A robot's hollow column, 300 mm wide and 2,080 mm tall between foot and cap, needs its left wall and the left half of its back; the column's back lies 150 mm behind its axis, a 20 mm thick front plate begins 120 mm ahead of it, and all of these are welded together. The column takes a steady bending moment of 2.7 kN m from an arm that reaches 2.9 m, and half of the robot's 825 kg hangs on an M12 lifting eye through this wall, 88 mm ahead of the axis and 1,650 mm above the foot. Leads need a 150 x 20 mm upright opening 111 mm behind the axis at 220 mm height and an M32 gland 35 mm ahead at 1,998 mm, light covers are screwed on, the press brake can't fold a deep channel, and 60 are needed a year.

One channel for both sides and the back is too deep for the brake, so each half gets a single fold and the two meet in a seam down the middle of the back. This half is 270 mm deep and 150 mm wide outside, with a 10 mm inside radius.

Stiffness and threads decide the thickness, not stress. With 8 mm walls and the front plate, the column has about 165 x 10⁶ mm⁴. The moment bends its top by 2.7 x 10⁶ x 2,080 / (210,000 x 165 x 10⁶) = 0.16 mrad, or about 0.5 mm at the arm's end. The same 8 mm holds the M32 gland's thread and the small cover screws without welded nuts.

The lifting eye passes through a 13.5 mm clearance hole, so its thread can sit in a thicker pad inside. The cable opening has 8 mm corners. The plate is S235, laser-cut flat and folded once. The cable opening is milled after folding: its edge lies only 11 mm from the bend, and over the mouth of a 64 mm die it would be pulled out of shape. The small holes are drilled and tapped after welding.

The part in FreeCAD (millimetres):

```python
"""Left shell, as seen from the front. x points ahead from the column's axis, z up from the top of the foot.

The heights that on_side and on_back take count from the floor, 250 mm below that.
"""

import math
import FreeCAD as App
import Part
from FreeCAD import Vector


def polar(r, angle):
    return r * math.cos(math.radians(angle)), r * math.sin(math.radians(angle))


def both(value):
    return -value, value


CLEAR = {4: 4.5, 5: 5.5, 6: 6.6, 8: 9, 10: 11, 12: 13.5}
GLAND_THREAD = 32  # M32 x 1.5 of EN 60423
FLANGE_T = 20
DRUM_H = 115
DECK_T = 25
SEAT_DEPTH = 2
DECK_Z = FLANGE_T + DRUM_H
DECK_TOP = DECK_Z + DECK_T
WINDOW_R = 8
RING_H = 42
RING_STEP = 7
TABLE_T = 25
TABLE_Z = DECK_TOP - 2 * SEAT_DEPTH + RING_H + RING_STEP
FOOT_T, FOOT_Z = 20, TABLE_Z + TABLE_T
COLUMN_Z, COLUMN_H, COLUMN_W, COLUMN_BACK, COLUMN_FRONT = FOOT_Z + FOOT_T, 2080, 300, -150, 140
SHELL_T, SHELL_R, FACE_T = 8, 10, 20
FACE_X = COLUMN_FRONT - FACE_T
EYE_BOLT = (88, 1900)  # swivel eyes: the pair lifts the whole robot, with the arm folded
GUARD_X, GUARD_Z, GUARD_H = -96, 300, 1920  # two lapped angles part the leads from the counterweight
GUARD_SCREW_X = 24
GUARD_SCREWS = (0, *both(920))
PLATE_AT = (-80, 1490)
PLATE_SCREWS = [(x, y) for x in both(62) for y in both(22)]
LIFT_GLAND = (35, 2248)
RISER_X, DUCT_WAY_Z, DUCT_WAY = -111, 470, (150, 20)
BUTTONS_Z = 790
BUTTONS_SCREWS = both(46)
BOX_RIGHT = 10
BOX_FLANGE_SCREWS = [(BOX_RIGHT + 13, z) for z in (1410, 1550)]
COVER_W = 200
COVER_Z = COLUMN_Z + 2
COVER_SCREWS = [(y, z) for y in both(COVER_W / 2 + 14) for z in (50, 300)]


def drill(places, d, depth):
    """Holes that go into the wall from each place."""
    return [Part.makeCylinder(d / 2, depth, point, way) for point, way in places]


def window(place, size, depth):
    """An opening in the left wall: size is its height and width."""
    height, width = size
    corner = place[0] - Vector(width / 2, 0, height / 2)
    opening = Part.makeBox(width, depth, height, corner)
    corners = [e for e in opening.Edges if e.BoundBox.YLength > depth / 2]
    return opening.makeFillet(WINDOW_R, corners)


def folded(t):
    """The section of folded sheet."""
    outer_y = -COLUMN_W / 2
    x, y = COLUMN_BACK + t + SHELL_R, outer_y + t + SHELL_R

    def bend(r, angles):
        points = [polar(r, angle) for angle in angles]
        return Part.Arc(*[Vector(x + px, y + py, 0) for px, py in points]).toShape()

    def line(a, b):
        return Part.LineSegment(Vector(*a, 0), Vector(*b, 0)).toShape()

    return Part.Face(Part.Wire([
        line((FACE_X, outer_y), (x, outer_y)),
        bend(SHELL_R + t, (270, 225, 180)),
        line((COLUMN_BACK, y), (COLUMN_BACK, 0)),
        line((COLUMN_BACK, 0), (COLUMN_BACK + t, 0)),
        line((COLUMN_BACK + t, 0), (COLUMN_BACK + t, y)),
        bend(SHELL_R, (180, 225, 270)),
        line((x, outer_y + t), (FACE_X, outer_y + t)),
        line((FACE_X, outer_y + t), (FACE_X, outer_y)),
    ]))


def on_side(x, z):
    """On the column's left wall: the point and the way in."""
    return Vector(x, -COLUMN_W / 2, z - COLUMN_Z), Vector(0, 1, 0)


def on_back(y, z):
    return Vector(COLUMN_BACK, y, z - COLUMN_Z), Vector(1, 0, 0)


DUCT_WAY_FACE = on_side(RISER_X, DUCT_WAY_Z)


def shell_threads():
    """Places and thread."""
    return [([on_back(y, COVER_Z + z) for y, z in COVER_SCREWS if y < 0], 5),
            ([on_back(BUTTONS_SCREWS[0], BUTTONS_Z)], 4),
            ([on_side(*LIFT_GLAND)], GLAND_THREAD),
            ([on_side(*p) for p in BOX_FLANGE_SCREWS], 5),
            ([on_back(PLATE_AT[0] + y, PLATE_AT[1] + x) for x, y in PLATE_SCREWS], 4)]


def guard_holes():
    return [on_side(GUARD_X + GUARD_SCREW_X, GUARD_Z + GUARD_H / 2 + z) for z in GUARD_SCREWS]


# The channel is too deep for the brake, so two halves meet in a seam down the back
shell = folded(SHELL_T).extrude(Vector(0, 0, COLUMN_H))

cuts = [window(DUCT_WAY_FACE, DUCT_WAY, SHELL_T)]
cuts += drill([on_side(*EYE_BOLT)], CLEAR[12], SHELL_T)
cuts += drill(guard_holes(), CLEAR[4], SHELL_T)
for places, thread in shell_threads():
    cuts += drill(places, thread, SHELL_T)

result = shell.cut(cuts)
Part.show(result)
```
